This ring closes the outer end of the tube round a vacuum valve's stem, and ties together the tube and a bellows, both stainless, the stem's guide bush and the air cylinder. From the tube's end face (32 mm outside, 29 mm bore), the bellows, 27 mm across with 0.1 mm plies, ends 2 mm inside; the bush, 14 mm in diameter with an 18 mm collar, has its collar seated 6 mm outside; and the cylinder's 34 mm bore slides over the tube and must be centred on the bush. The stem can push the bush sideways with 900 N, 13 mm inside, there is vacuum between tube and bellows and air inside the bellows, and 400 are needed a year.

Everything here is concentric, so I turn it from 304 bar, which welds to both tube and bellows.

The hard joint is the bellows. A 0.1 mm ply would burn through before a solid ring melted, so the ring ends in a lip only 0.5 mm thick and 27 mm across, with a 23 mm neck behind it to hold back the heat. Lip and neck reach 2 mm into the tube, with 1 mm of room all round.

Behind them the body steps out to 32 mm and butts on the tube's end, where one weld can melt right through. The last 2.5 mm is a rim of 33.9 mm. It centres the cylinder with 0.1 mm of clearance and stands clear of the weld bead, which has 1 mm of room.

The bush is pressed into the full 8 mm length. Acting 15 mm off its middle, 900 N loads the edge to 900/(14×8) + 6×900×15/(14×8²) = 98 MPa, half the yield.

The part in FreeCAD (millimetres):

```python
"""Bellows plug."""

import FreeCAD as App
import Part
from FreeCAD import Vector

PLAY = 0.1
TUBE_D = 32
BELLOWS_D = 27
LIP_H, LIP_T, PLUG_L, PLUG_RIM = 2, 0.5, 8, 2.5  # the plug's rim centres the cylinder on the guide bush
BUSH_D = 14
CHAMBER_D = 34


def bellows_plug_outline():
    """Corners in (radius, height). Height 0 is the lip's face, to which the bellows is welded; the tube's end face is at 2, and heights grow outward."""
    lip, rim = BELLOWS_D / 2, (CHAMBER_D - PLAY) / 2
    return [(BUSH_D / 2, 0), (lip, 0), (lip, LIP_T), (lip - LIP_H, LIP_T), (lip - LIP_H, LIP_H), (TUBE_D / 2, LIP_H), (TUBE_D / 2, PLUG_L - PLUG_RIM),
            (rim, PLUG_L - PLUG_RIM), (rim, PLUG_L), (BUSH_D / 2, PLUG_L)]


outline = bellows_plug_outline()

points = [Vector(r, 0, z) for r, z in outline]
profile = Part.Face(Part.makePolygon(points + points[:1]))
result = profile.revolve(Vector(0, 0, 0), Vector(0, 0, 1), 360)

Part.show(result)
```
